This lid closes the oil chamber of a rotating polishing head and carries one gear's pin. Datum: the chamber's top face and the head's axis; z up.

- The chamber's body is 290 across, with a spigot 228 in diameter and 3 high, an O-ring groove 236 to 244, and six M8 threads on a 262 circle.
- A neck, 75 in diameter, stands still while the lid turns round it; oil must stay in. Seal: 75 x 95 x 10.
- A gear, 72 across its tips, turns at radius 75 and reaches up to z = 18.5. It stands in line with one of the M8 threads, as its lower end runs in a corner of the six-sided chamber. Its pin hangs from the lid and takes 1 kN sideways, 38 below the lid's inside.
- Outside, a fixed pin of 16 diameter stands at radius 135, down to z = 33. The lid and its screws must pass under or inside it.
- Oil is filled in from above. Slurry outside. 60 a year.

Two things shape the lid: the gear inside and the fixed pin outside.

The gear reaches to radius 111, so the room inside is 228 across, which clears it by 3 mm and fits the body's spigot with the same bore. It is 19 deep, 0.5 more than the gear needs. The lid's body is 244 across and passes the fixed pin by 5 mm. Its flange, 280 × 10 mm, lies far enough below that pin for M8 screw heads to pass.

The roof is 16 mm thick because the gear's pin is pressed into it. 1 kN at 38 mm, or 46 from the roof's middle, loads a 24 × 16 mm seat with 1,000 / (24 × 16) + 6 × 46,000 / (24 × 16²) = 48 MPa, which iron holds. The same thickness takes the 10 mm seal above a 6 mm shoulder.

A threaded M14 filler hole at radius 104 opens into the room, opposite the gear's side. Sand casting suits this round, ribless shape at 60 a year; the fits are then turned, the holes drilled and the pin's seat reamed.

The part in FreeCAD (millimetres):

```python
"""Head cap."""

import math
import FreeCAD as App
import Part
from FreeCAD import Vector

UP = Vector(0, 0, 1)
CLEAR = {3: 3.4, 4: 4.5, 5: 5.5, 6: 6.6, 8: 9, 10: 11, 12: 13.5, 16: 17.5, 20: 22}  # ISO 273
CAP_D, CAP_H, CAP_FLANGE, CAP_ROOM, CAP_BOLTS, OIL_PLUG = 244, 35, (280, 10), (228, 19), 262, 14
OIL_PLUG_R = 104
HEAD_MODULE = 1.5
SUN_TEETH = 54
WHEEL_TEETH = 46
PLANET_R = HEAD_MODULE * (SUN_TEETH + WHEEL_TEETH) / 2
PLANET_ANGLE = 30
PLANET_SEAT = 24
SUN_SEAL = (75, 95, 10)


def polar(r, angle, z=0):
    a = math.radians(angle)
    return Vector(r * math.cos(a), r * math.sin(a), z)


def ring(d, count, z=0, start=0):
    return [polar(d / 2, start + 360 * k / count, z) for k in range(count)]


def holes(d, depth, places):
    """Cylinders that hang down from their places."""
    return [Part.makeCylinder(d / 2, depth, place, -UP) for place in places]


def turned(points):
    """A turned piece from half its section, given as (radius, z)."""
    section = [Vector(r, 0, z) for r, z in points]
    face = Part.Face(Part.makePolygon(section + section[:1]))
    return face.revolve(Vector(0, 0, 0), UP, 360)


edge = 0.5
flange_r, flange_h = CAP_FLANGE[0] / 2, CAP_FLANGE[1]
room_r, room_h = CAP_ROOM[0] / 2, CAP_ROOM[1]
bore_r = (SUN_SEAL[0] + 3) / 2
seal_r, seal_z = SUN_SEAL[1] / 2, CAP_H - SUN_SEAL[2]

cap = turned([
    # outside, going up
    (flange_r - edge, 0),
    (flange_r, edge),
    (flange_r, flange_h - edge),
    (flange_r - edge, flange_h),
    (CAP_D / 2, flange_h),
    (CAP_D / 2, CAP_H - 8),
    (CAP_D / 2 - 8, CAP_H),
    # inside, going down
    (seal_r + edge, CAP_H),
    (seal_r, CAP_H - edge),
    (seal_r, seal_z),
    (bore_r + edge, seal_z),
    (bore_r, seal_z - edge),
    (bore_r, room_h + edge),
    (bore_r + edge, room_h),
    (room_r, room_h),
    (room_r, edge),
    (room_r + edge, 0),
])

cap = cap.cut(
    holes(CLEAR[8], CAP_FLANGE[1], ring(CAP_BOLTS, 6, CAP_FLANGE[1], 30))
    + holes(PLANET_SEAT, CAP_H, [polar(PLANET_R, PLANET_ANGLE, CAP_H)])
    + holes(OIL_PLUG, CAP_H, [Vector(-OIL_PLUG_R, 0, CAP_H)])
)

result = cap
Part.show(result)
```
